A scrubber's side skirt, about 2 kg, hangs on two identical arms, one 38 mm above the other, and lies on the floor by its own weight. It must rise 24 mm and sink 8 mm. From an arm's rear pivot, its front pivot is 340 mm ahead and 64 mm lower. Both turn on 8 mm shoulder screws with 8 mm long shoulders, in bushes of 10 mm outside diameter with a 1 mm flange. One fixed 10 mm stop head serves both arms: it stands 42 mm ahead of the pivots, 18 mm below the upper one and 20 mm above the lower one. Two knob necks of 18 mm cross the arms' plane 40 and 108 mm ahead of the lower pivot and 28 mm below it. Dirty water splashes everything. With four on each machine, we make 800 a year.

A straight bar between the pivots would run into the second knob's neck. The arm therefore runs level for its rear half and drops to the front pivot in two easy bends, which clears the necks by 7 mm at rest. The shape is cut flat from 6 mm stainless 304 by laser, so the curve costs no bending.

The 24 mm width sets the travel. It leaves 1 mm between the upper arm and the stop head, and 3 mm between the head and the lower arm. At the skirt, about eight times further from the pivot, that becomes 8 mm down and 24 mm up.

With the skirt hanging on the stop, bending there is about 6 N m, only 10 MPa, so strength does not decide the section.

The ends are rounded about the pivots and reamed to 10 mm for the bushes. Arm and flange take 7 mm of the 8 mm shoulder and leave 1 mm of play. Passivating finishes it.

The part in build123d (millimetres):

```python
"""Skirt arm. x points forward and z up; the rear pivot lies at x = 490, z = 230, and the middle of the thickness at y = 0."""

from functools import cache
from build123d import *

ARM_T = 6
ARM_WAY = [(490, 230), (690, 230, 100), (780, 166, 50), (830, 166)]
ARM_W = 24
ARM_BUSH = (8, 10, 15)
UP = (0, 0, 1)
CUT = Mode.SUBTRACT


def outline(corners, plane=Plane.XY, inset=0.0):
    """A polygon of (u, v) or (u, v, corner radius), on a plane."""
    with BuildSketch() as flat:
        Polygon(*[c[:2] for c in corners], align=None)
        for c in corners:
            if len(c) > 2 and c[2]:
                fillet(flat.vertices().sort_by_distance((*c[:2], 0))[0], c[2])
        if inset:
            offset(amount=-inset, kind=Kind.INTERSECTION)
    face = flat.face()
    return plane * (face if face.normal_at().Z > 0 else -face)


def beside(way, by):
    """The corners of a line that runs parallel to another, to its left."""
    points = [Vector(*c[:2]) for c in way]
    runs = [(b - a).normalized() for a, b in zip(points, points[1:])]
    moved = []
    for corner, point, a, b in zip(way, points, runs[:1] + runs, runs + runs[-1:]):
        point = point + Vector(UP).cross(a + b) * (by / (1 + a.dot(b)))
        moved.append((point.X, point.Y, corner[2] - by * (1 if a.cross(b).Z > 0 else -1) if len(corner) > 2 else 0))
    return moved


def sheet_section(way, a, b, plane=Plane.XY):
    """The edge view of a bent sheet that lies between a and b to the left of a line."""
    return outline(beside(way, a) + beside(way, b)[::-1], plane)


@cache
def make_skirt_arm():
    """Two of them make a parallel link, on which a skirt lies on the floor by its own weight while the deck sinks with the brushes' wear."""
    with BuildPart() as arm:
        with BuildSketch(Plane.XZ):
            add(sheet_section(ARM_WAY, -ARM_W / 2, ARM_W / 2))
            with Locations(ARM_WAY[0], ARM_WAY[-1]):
                Circle(ARM_W / 2)
                Circle(ARM_BUSH[1] / 2, mode=CUT)
        extrude(amount=ARM_T / 2, both=True)
    return arm.part


result = make_skirt_arm()
```
